Design the deck on which a rack shuttle carries one tote, 600 x 400 mm and up to 50 kg. Totes are dragged on and off lengthwise, along y, 600 a day, from runners whose tops lie at z 102 and which begin at y ±390.

From the shuttle's centre and the rail, in mm: two flanges carry the deck at z 100.5, from y 185 to 210 on each side and over x ±184. Each has 4.5 holes at x −160, 0 and 160, y ±200. Four bracket edges at x ±186 to ±201 continue the support at the same height to y ±275, then fall away at 6°.

Handling arms slide past at x ±207, between z 85 and 123. Near the arms, cables cross below z 80, and guard bars stand at y ±340. Quantity: 300 a year.

Supports at 100.5 and runners at 102 leave 1.5 mm for the sheet. I choose stainless 304, since dragged totes would wear through a coating. It is laser-cut and folded.

The middle spans 370 mm between the flanges. A limp tote with 500 N spread over 600 mm would make a flat sheet sag about 9 mm there. Skirts 14 mm deep and 340 mm long, folded down along both sides, cut that to about 0.5 mm along the sides, at some 80 MPa. Between them the sheet is a plate of 370 x 411 mm held on four sides, and its middle still dips about 3 mm, at some 40 MPa. It springs back, and the dip slopes less than 2°, so a tote slides out of it. The skirts end at z 88, above the cables. The deck is 411 mm wide, 1.5 mm clear of each arm.

Beyond y ±275 both ends slope down at 6° to y ±324, so an arriving tote meets a ramp and no edge. The six 4.0 mm holes take flush clinch studs, which leave nothing standing in the tote's way.

CAD program (CadQuery, mm):

```python
"""Bed."""

import math
import cadquery as cq

EDGE_BREAK = 0.3  # pieces too long to tumble have their cut edges brushed off so far
FLANGE_HOLE_Y = 200
BED_Z, BED_T, BED_X, BED_FLAT, BED_END, BED_RAMP = 102, 1.5, 205.5, 275, 324, 6
BED_UNDER = BED_Z - BED_T
BED_SKIRT_Y, BED_SKIRT_Z, BED_STUD_X = 170, 88, (-160, 0, 160)
SIDES = (1, -1)


def tan(degrees):
    return math.tan(math.radians(degrees))


def polar(center, radius, degrees):
    """A point at a radius from center, the angle taken from upright towards the ramp's end."""
    a = math.radians(degrees)
    return center[0] + radius * math.sin(a), center[1] + radius * math.cos(a)


fall = (BED_END - BED_FLAT) * tan(BED_RAMP)
bend = (BED_FLAT - BED_T * tan(BED_RAMP / 2), BED_UNDER - BED_T)  # centre of the ramp's bend
ramp_end = (BED_END, BED_UNDER - fall)

bed = (
    cq.Workplane("YZ")
    .moveTo(0, BED_UNDER)
    .lineTo(*polar(bend, BED_T, 0))
    .threePointArc(polar(bend, BED_T, BED_RAMP / 2), polar(bend, BED_T, BED_RAMP))
    .lineTo(*ramp_end)
    .lineTo(*polar(ramp_end, BED_T, BED_RAMP))
    .lineTo(*polar(bend, 2 * BED_T, BED_RAMP))
    .threePointArc(polar(bend, 2 * BED_T, BED_RAMP / 2), polar(bend, 2 * BED_T, 0))
    .lineTo(0, BED_Z)
    .close()
    .extrude(BED_X, both=True)
    .mirror("XZ", union=True)
)

# room for the skirts and their reliefs
reliefs = (
    cq.Workplane("XY", origin=(0, 0, BED_UNDER))
    .pushPoints([(s * BED_X, 0) for s in SIDES])
    .box(6 * BED_T, 2 * BED_SKIRT_Y + 4, BED_T, centered=(True, True, False))
)

skirt_plane = cq.Workplane("XY", origin=(0, 0, BED_SKIRT_Z))
skirts = (
    skirt_plane
    .box(2 * BED_X, 2 * BED_SKIRT_Y, BED_Z - BED_SKIRT_Z, centered=(True, True, False))
    .edges("|Y and >Z")
    .fillet(2 * BED_T)
)
inside = (
    skirt_plane
    .box(2 * (BED_X - BED_T), 2 * BED_SKIRT_Y, BED_UNDER - BED_SKIRT_Z, centered=(True, True, False))
    .edges("|Y and >Z")
    .fillet(BED_T)
)

bed = bed.cut(reliefs).union(skirts.cut(inside))

holes = (
    cq.Workplane("XY", origin=(0, 0, BED_UNDER))
    .pushPoints([(x, s * FLANGE_HOLE_Y) for s in SIDES for x in BED_STUD_X])
    .circle(4 / 2)
    .extrude(BED_T)
)
bed = bed.cut(holes)

# the cut faces are the narrow flat ones; their corners across the sheet stay sharp
bed = (
    bed.faces("%PLANE")
    .filter(lambda f: f.Area() < 1000)
    .edges()
    .filter(lambda e: e.Length() > BED_T + 0.1)
    .chamfer(EDGE_BREAK)
)

result = bed
```
